Background: in an air coupling, this tube carries the face seal at its front and a threaded socket at its back. A hollow nut around it pushes it forward. Datum: the plane where the nut's nose pushes.

Requirements:
- Nut: 27 mm bore, reaching 26 mm behind the datum, nose bearing between 27.6 and 29.8 mm diameter. It turns freely, and draws the tube back through a DIN 471 27 × 1.2 circlip.
- Ahead of the datum, the tube slides in a 34 mm bore and may enter a second one by up to 0.8 mm.
- Rubber seal: 21 mm bore, 28.5 mm outside, 4 mm high, with a foot 30 × 1.4 mm that snaps in. Its floor lies 4.8 mm ahead.
- Socket: G 3/4 female, front face 36.45 mm behind, 45-degree mouth 27.6 mm wide. Enter it by 18 mm at most.
- The tube must be held by a spanner while the socket is tightened.
- Clear bore 15 mm or more; 16 bar; 1.63 kN pull; outdoor use.
- 20,000 a year.

Everything but the spanner hold is round, so I turn the stem from free-cutting steel bar and zinc plate it.

A 33.7 mm collar runs in the 34 mm bore and takes the nut's push on its back. It is 7.3 mm long: 4.8 mm to the seal's floor and 2.5 mm of groove, which leaves the seal 1.5 mm proud. The groove's mouth is 29 mm and its undercut 31.2 mm, so the seal's foot catches under a lip. A 1 mm chamfer leads the collar into the second bore.

The shank is 26.9 mm, for a running fit in the nut. Behind the circlip groove, two flats 24 mm apart and 7 mm wide take a thin fork.

A cone at the shank's end seats in the socket's mouth, and the G 3/4 tail enters by about 15.4 mm. The bore is 17 mm. The thread relief is the weakest section under the pull: 1,630 N / 214 mm² = 8 MPa.

CAD program (build123d, mm):

```python
"""Stem. Its front face is at z = 0 and its tail points to +Z; the brief's datum, the collar's back, is at z = 7.3."""

from build123d import *

PIPE_D = 26.44
RELIEF_W = 3  # thread reliefs
EDGE = 0.3  # broken edges
GUIDE_D = 34
SEAL_D = 28.5
SEAL_BORE = 21
FOOT_D = 30
NUT_BORE = 27
SLEEVE_L, SEAT_L, GRIP_L = 17, 3, 6
NUT_L = SLEEVE_L + SEAT_L + GRIP_L
CLIP_GROOVE_D, CLIP_GROOVE_W, CLIP_LAND = 25.6, 1.3, 2.1
BORE = 17
COLLAR_D, COLLAR_L = GUIDE_D - 0.3, 7.3
COLLAR_CHAMFER = 1  # leads the collar into the partner's bore
GROOVE_D, GROOVE_DEPTH = SEAL_D + 0.5, 2.5
UNDERCUT_D, UNDERCUT_W = FOOT_D + 1.2, 1.5  # holds the seal's foot, and leaves the rubber room to bulge
SHANK_D, SHANK_END = NUT_BORE - 0.1, 44.1
FLATS_AF, FLATS_W = 24, 7  # a thin fork holds these while the socket is fitted
TAIL_L, TAIL_RELIEF_D, TAIL_CHAMFER = 15, 23.7, 1.3
CLIP_AT = COLLAR_L + NUT_L + 0.1
FLATS_AT = CLIP_AT + CLIP_GROOVE_W + CLIP_LAND
TAIL_RELIEF_AT = SHANK_END + (SHANK_D - TAIL_RELIEF_D) / 2  # after a cone that seats in the socket's mouth
STEM_L = SHANK_END + TAIL_L


def corners(sketch, *points):
    """The vertices of a sketch that lie at the given points."""
    return [sketch.vertices().sort_by_distance(p)[0] for p in points]


with BuildPart() as stem:
    with BuildSketch(Plane.XZ) as section:
        Polygon(
            (BORE / 2, 0), (COLLAR_D / 2, 0), (COLLAR_D / 2, COLLAR_L), (SHANK_D / 2, COLLAR_L), (SHANK_D / 2, SHANK_END),
            (TAIL_RELIEF_D / 2, TAIL_RELIEF_AT), (TAIL_RELIEF_D / 2, TAIL_RELIEF_AT + RELIEF_W - (PIPE_D - TAIL_RELIEF_D) / 2),
            (PIPE_D / 2, TAIL_RELIEF_AT + RELIEF_W), (PIPE_D / 2, STEM_L), (BORE / 2, STEM_L), align=None)
        # Seal groove, undercut behind a lip
        with Locations((SEAL_BORE / 2, 0)):
            Rectangle((GROOVE_D - SEAL_BORE) / 2, GROOVE_DEPTH, align=Align.MIN, mode=Mode.SUBTRACT)
        with Locations((SEAL_BORE / 2, GROOVE_DEPTH)):
            Rectangle((UNDERCUT_D - SEAL_BORE) / 2, UNDERCUT_W, align=(Align.MIN, Align.MAX), mode=Mode.SUBTRACT)
        chamfer(corners(section, (BORE / 2, 0), (SEAL_BORE / 2, 0), (GROOVE_D / 2, 0), (BORE / 2, STEM_L)), EDGE)
        chamfer(corners(section, (COLLAR_D / 2, 0)), COLLAR_CHAMFER)
        chamfer(corners(section, (PIPE_D / 2, STEM_L)), TAIL_CHAMFER)
        with Locations((CLIP_GROOVE_D / 2, CLIP_AT)):
            Rectangle(COLLAR_D, CLIP_GROOVE_W, align=Align.MIN, mode=Mode.SUBTRACT)
    revolve(axis=Axis.Z)
    # Two spanner flats
    with BuildSketch(Plane.XY.offset(FLATS_AT)), PolarLocations(FLATS_AF / 2, 2):
        Rectangle(SHANK_D, SHANK_D, align=(Align.MIN, Align.CENTER))
    extrude(amount=FLATS_W, mode=Mode.SUBTRACT)

result = stem.part
```
